- Carries the thumb-side end of a tray that the fingertips lift, in a hand control; 12 a year.
- Datum: the pivot axis and the face toward the side plate. With the lever level, x runs ahead and z up.
- Pivot: a fixed 5.95 mm steel post. The room along it is 4.1 mm, between its flange and a gear's boss.
- That gear, 18.5 mm in radius, turns on the same axis, from 8 to 11 mm inward of the datum.
- Tray: its underside lies at z -7.7, with an M3 screw from above at x 30.5, 5.95 mm inward.
- Stop pin: 3 mm, fixed, 13.6 mm from the axis, 170.5° round from the lever's direction at mid-travel. Total travel 45°.
- Worst load: 43 N on the tray, 50 mm from the axis, against the stop.
- Dry; touched by the hand.

Turning dry on a steel post suits acetal, and one milled piece can be lever, bearing and stop. The hub is 4 mm thick, which leaves 0.05 mm of play at each face, with a 6 mm bore.

The bar leaves the hub along its lower side, 4 mm deep, with its top at the tray's height. It stays 4 mm wide until x = 21, 2.5 mm past the gear's teeth. There it widens inward to 12.5 mm through a 2 mm radius, to take the tray's screw in a melted-in insert.

A lobe on the hub holds an arc slot for the stop pin. The load gives 43 x 50 / 13.6 = 158 N, or 13 MPa over 3 x 4 mm.

Bending is worst beside the insert's 4 mm hole: 43 N x 19.5 mm on 8.5 x 4 mm is 37 MPa. That is the highest bending stress in the bar, and still below acetal's yield.

The part in build123d (millimetres):

```python
"""Far palate lever. Here x runs ahead and y up (the brief's z); z = 0 is the face toward the side plate, and z runs inward."""

import math
from build123d import *

PALATE_RANGE = (-5, 40)
PALATE_LEAN = -38
PLATE = 4  # the bar's depth
INSERT_D = 4
PIN_D = 3
PIN_SWELL = 0.04
SLOT_ROOM = 0.4
BORE = 6
PLAY = 0.05
POST_FLANGE = 1.5
POST_SEAT = 1
EDGE = 0.3  # lead-in chamfers
STOP_R = 13.6


def polar(r, angle, about=(0, 0)):
    return (about[0] + r * math.cos(math.radians(angle)), about[1] + r * math.sin(math.radians(angle)))


SIDE_Y = 65
FINGER_STOP = 150
POST_Y = SIDE_Y + POST_SEAT - POST_FLANGE  # the faces of the flanges inside the side plates
LEVER_HUB_R, LEVER_HUB, LEVER_WIDTH, LEVER_END, LEVER_STEP, LEVER_ROOT_R, LEVER_FLANK = 11.7, 4, 12.5, 46, 21, 2, 24.5
LEVER_TOP = PLATE - LEVER_HUB_R
LEVER_Y = POST_Y - PLAY
TRAY_SCREW = (30.5, 58.5)
LOBE_R = 4.4
OVER = Rot(180, 0, 0)


def hull(circles):
    """The outline drawn tight round circles, listed anticlockwise."""
    ways = []
    for (a, ra), (b, rb) in zip(circles, circles[1:] + circles[:1]):
        ways.append(math.degrees(math.atan2(b[1] - a[1], b[0] - a[0]) - math.acos((ra - rb) / math.dist(a, b))))
    with BuildSketch() as outline:
        with BuildLine():
            for k, (centre, r) in enumerate(circles):
                after, r_after = circles[(k + 1) % len(circles)]
                CenterArc(centre, r, ways[k - 1], (ways[k] - ways[k - 1]) % 360)
                Line(polar(r, ways[k], centre), polar(r_after, ways[k], after))
        make_face()
    return outline.sketch


def stop_slot(radius, travel, middle, pin_d=PIN_D):
    """The arc in which a stop pin runs: it meets the ends after that travel."""
    span = travel - math.degrees((SLOT_ROOM - PIN_SWELL) / radius)
    with BuildSketch() as slot:
        SlotArc(Edge.make_circle(radius, start_angle=middle - span / 2, end_angle=middle + span / 2), pin_d + SLOT_ROOM)
    return slot.sketch


def led_hole(d, depth=None):
    """A hole with a lead-in chamfer, at each of the places in force."""
    CounterSinkHole(d / 2, d / 2 + EDGE, depth, counter_sink_angle=90)


def span_of(limits):
    return limits[1] - limits[0]


def middle_of(limits):
    return (limits[0] + limits[1]) / 2


PALATE_WHEEL_TURN = FINGER_STOP - middle_of(PALATE_RANGE)


def lever_outline():
    """A hub, and a bar that leaves it along its lower tangent; the flank between them is straight."""
    foot = (LEVER_FLANK, LEVER_TOP)
    angle = math.degrees(math.atan2(foot[1], foot[0]) + math.acos(LEVER_HUB_R / math.hypot(*foot)))
    with BuildSketch() as outline:
        with BuildLine():
            hub = CenterArc((0, 0), LEVER_HUB_R, angle, 270 - angle)
            Polyline(hub @ 1, (LEVER_END, -LEVER_HUB_R), (LEVER_END, LEVER_TOP), foot, hub @ 0)
        make_face()
        fillet(outline.vertices().group_by(Axis.X)[-1], 1.5)
        fillet(outline.vertices().sort_by_distance((*foot, 0))[0], 3.5)
    return outline.sketch


FAR_LEVER_SLOT = (STOP_R, span_of(PALATE_RANGE), PALATE_WHEEL_TURN - PALATE_LEAN, PIN_D)


def far_lever_outline():
    """With a lobe for the stop slot, so that this end of the tray has a stop of its own."""
    radius, travel, middle, _ = FAR_LEVER_SLOT
    with BuildSketch() as outline:
        add(lever_outline())
        add(hull([((0, 0), LEVER_HUB_R), *[(polar(radius, middle + k * travel / 2), LOBE_R) for k in (-1, 0, 1)]]))
    return outline.sketch


outline = far_lever_outline()
side = 1
holes = ()
slot = FAR_LEVER_SLOT

with BuildPart() as step:
    with Locations((LEVER_STEP, 0, side * (LEVER_HUB + LEVER_WIDTH))):
        Box(4 * LEVER_STEP, 4 * LEVER_STEP, 2 * LEVER_WIDTH, align=(Align.MAX, Align.CENTER, Align.CENTER))
    fillet(step.edges().filter_by(Axis.Y), LEVER_ROOT_R)
with BuildPart() as lever:
    extrude(outline, amount=LEVER_WIDTH, dir=(0, 0, side))
    add(step.part, mode=Mode.SUBTRACT)
    with Locations(OVER if side > 0 else Location()):
        led_hole(BORE)
    for at, d in holes:
        with Locations(at):
            Hole(d / 2)
    if slot:
        extrude(stop_slot(*slot), amount=LEVER_HUB, dir=(0, 0, side), mode=Mode.SUBTRACT)
    with Locations(Pos(TRAY_SCREW[0], LEVER_TOP, side * (LEVER_Y - TRAY_SCREW[1])) * Rot(90, 0, 0)):
        Hole(INSERT_D / 2, PLATE + 1)

result = lever.part
```
